An alarm circuit board hangs under the painted steel top wall of an instrument panel. This plate sits between the two, carries the board and keeps its 24 V wiring off the steel. Origin: the board's centre.

- Board: 50 x 70 mm, holes for M3 screws at (±21, ±30.5), held 8 mm off the plate. Wires are soldered to the face that looks at the plate.
- Wall: M3 standoffs 8.5 mm tall at x -7 and 32, y ±40. Their screws must be reachable with the board in place.
- A spare M3 terminal post at (36, 0).
- A neighbouring plate begins at x -30.
- Load: the board and its buzzer, well under 100 g, plus the tug of a screwdriver.
- 5 to 40 °C, dry. 200 a year.

Phenolic laminate insulates, is stiff in thin sheet and can be routed and drilled without tooling. At 2 mm it carries a board of under 100 g on four points with ease, and the M3 nuts clamp on it directly.

The outline follows from the screws. The plate is 67 x 89 mm, centred 7.5 mm to the right of the board. It reaches past the board at both ends, so the standoff screws at y ±40 stay in the open while the board, which ends at y ±35, is in place. On the right it extends to x 41 to hold the terminal post. On the left it stops at x -26, 4 mm before the neighbouring plate.

All nine holes are 3.4 mm, the normal clearance for M3, so one drill makes them.

The model, in CadQuery:

```python
"""Insulating plate."""

import cadquery as cq

M3_CLEAR = 3.4
PHENOLIC = 2
ALARM_SCREWS = [(x, y) for x in (-21, 21) for y in (-30.5, 30.5)]
PLATE_SCREWS, SPARE_POST = [(x, y) for x in (-7, 32) for y in (-40, 40)], (36, 0)

plate = (
    cq.Workplane("XY", origin=(7.5, 0, 0))
    .box(67, 89, PHENOLIC, centered=(True, True, False))
    .edges("|Z")
    .fillet(0.5)
    .faces(">Z")
    .workplane(origin=(0, 0, 0))
    .pushPoints(PLATE_SCREWS + ALARM_SCREWS + [SPARE_POST])
    .hole(M3_CLEAR)
)

result = plate
```
